Background: the pan of a plate-cutting table catches slag and may stand full of water. This part closes its left end. Distances are from the front wall's inner face and from the floor.

- It stands between the front and rear walls, both 250 mm high and 8 mm thick, whose inner faces are 1,484 mm apart. A 10 mm floor plate butts against it inside.
- Slats end 7 mm short of its inner face, with their undersides 255 mm up. Fume must leave between them, over this wall.
- A 40 mm round boss for the 200 A work lead is welded outside it, 1,362 mm back and 200 mm up.
- An earth cable with an M8 screw lands near that boss.
- Hot slag inside, wet and dirty.
- 20 a year.

This is a plain closing plate, so S235, laser cut, tapped, welded in and painted, is enough. The earth thread and a 20 mm circle round it on the outer face are masked from the paint, because the earth cable needs bare steel. It measures 1,484 x 250 x 8 mm: the length fits between the long walls, and the top stays 5 mm below the slats' undersides so that the fume channels remain open.

Full of water, the pan bends the wall at its foot with 9,810 x 0.25³ / 6 = 26 N m per metre, about 2.4 MPa. Strength therefore doesn't set the thickness. Eight millimetres matches the neighbouring walls for welding, gives the M8 earth screw a full diameter of thread, and offers the work current 2,000 mm² of steel.

The earth thread sits 1,422 mm back and 225 mm up. That is 65 mm from the boss's centre, so both cable ends can be tightened without touching. The thread runs right through, 25 mm below the wall's top, so a full pan would weep past a dry screw onto the earth joint. The screw therefore goes in with thread sealant, on its thread only: the bare outer face carries the earth.

The model, in FreeCAD:

```python
"""Table left wall, drawn flat.

x runs back from a point 662 behind the front wall's inner face, y up from the floor, z inward from the outer face.
"""

import FreeCAD as App
import Part
from FreeCAD import Vector

EDGE_BREAK = 0.3  # ground by hand on cut sheet and sawn bar that is too big to tumble
TABLE_FRONT = -670
TABLE_H = 250
TABLE_LENGTH = 1500
TABLE_WALL = 8
TABLE_EARTH = (760, 225)  # M8, right through: its screw takes thread sealant; thread and a 20 circle on the outer face are masked from the paint


def cut_edges(sheet):
    """The edges of a flat sheet's two sides."""
    return [e for e in sheet.Edges if abs(e.CenterOfMass.z - TABLE_WALL / 2) > TABLE_WALL / 4]


def table_side(tapped_hole, d):
    wall = Part.makeBox(TABLE_LENGTH - 2 * TABLE_WALL, TABLE_H, TABLE_WALL,
                        Vector(TABLE_FRONT + TABLE_WALL, 0, 0))
    wall = wall.makeChamfer(EDGE_BREAK, cut_edges(wall))
    x, y = tapped_hole
    return wall.cut(Part.makeCylinder(d / 2, TABLE_WALL + 2, Vector(x, y, -1)))


def make_table_left_wall():
    return table_side(TABLE_EARTH, 8)


result = make_table_left_wall()
Part.show(result)
```
